- Elastic end stop on each side of a 25 mm air piston; 10,000 a year.
- Datum: the seat it rests on, 17.4 across.
- From the seat rises a neck 11 across and 1 long, then a bead 11.8 across and 0.6 long. The ring must stay on these by itself.
- At the end of the stroke, the floor it lands on is 2.25 from the seat. That floor is 20.4 across, with a central opening of up to 13.
- Metal meets 0.85 later.
- Each blow is 0.14 J, with 10 bar behind the piston.
- Air arrives through the central opening at one end, and through a 2 mm hole 9 from the axis at the other. It must reach the whole piston at once when the stroke starts.
- Greased, 5 to 60 degrees C.

The ring has to stretch over a bead, take repeated blows and come cheaply by the thousand. Injection moulded TPU of 95 Shore A does all three. I estimate that the rated blow presses it in by 0.65 of the 0.85 at hand; this is still to be tested.

It is 17 across, inside its seat, and 2.25 thick to fill the space to the floor. At its back a lip 0.9 thick with a 10.8 bore grips the 11 mm neck. Above the lip the bore opens to 12.2 and clears the bead.

Four notches, 2 wide and 0.7 deep, cross the landing face. Without them, air from the central opening would at first press on only the 133 mm² inside that 13 mm opening, of the piston's 491.

The back is flat, so the mould parts there, and all other features face one way.

CAD program (build123d, mm):

```python
"""Cushion. Its back is z = 0."""

from build123d import *

STROKE = 40
BODY_LENGTH = 79.5
BARREL_LENGTH = 54
CAP_THICK = (BODY_LENGTH - BARREL_LENGTH) / 2
SPIGOT_LENGTH = 2.7
RECESS_DEPTH = 2
RECESS_FLOOR = CAP_THICK + SPIGOT_LENGTH - RECESS_DEPTH
LAND = 0.8  # beside the seal, and the retainer's flange
SEAL_GROOVE_WIDTH = 2.3
MAGNET_THICK = 2
MAGNET_HUB_LENGTH = MAGNET_THICK + 0.2
SKIRT_LENGTH = MAGNET_THICK + 0.1
SEAT_HEIGHT = 0.6
NECK_D, NECK_WIDTH = 11, 1  # a cushion snaps into it
BEAD_D = 11.8
PISTON_RIM = SKIRT_LENGTH + 2 * LAND + SEAL_GROOVE_WIDTH
PISTON_SEAT = PISTON_RIM + SEAT_HEIGHT
RETAINER_RIM = MAGNET_HUB_LENGTH + LAND
RETAINER_SEAT = RETAINER_RIM + SEAT_HEIGHT
CUSHION_D = 17  # 95 Shore A; 1 kg at 0.5 m/s and 10 bar press it in by about 0.65
CUSHION_THICK = (BODY_LENGTH - 2 * RECESS_FLOOR - STROKE - (PISTON_SEAT - SKIRT_LENGTH) - RETAINER_SEAT) / 2
CUSHION_BORE, CUSHION_RELIEF, CUSHION_LIP = NECK_D - 0.2, BEAD_D + 0.4, NECK_WIDTH - 0.1
NOTCH_COUNT, NOTCH_WIDTH, NOTCH_DEPTH = 4, 2, 0.7  # air passes a seated cushion
ON_BASE = (Align.CENTER, Align.CENTER, Align.MIN)

with BuildPart() as cushion:
    Cylinder(CUSHION_D / 2, CUSHION_THICK, align=ON_BASE)
    with Locations((0, 0, CUSHION_THICK)):
        CounterBoreHole(CUSHION_BORE / 2, CUSHION_RELIEF / 2, CUSHION_THICK - CUSHION_LIP)
    with BuildSketch(Plane.XY.offset(CUSHION_THICK)):
        with PolarLocations(CUSHION_D / 2, NOTCH_COUNT):
            Rectangle(CUSHION_D / 2, NOTCH_WIDTH)
    extrude(amount=-NOTCH_DEPTH, mode=Mode.SUBTRACT)

result = cushion.part
```
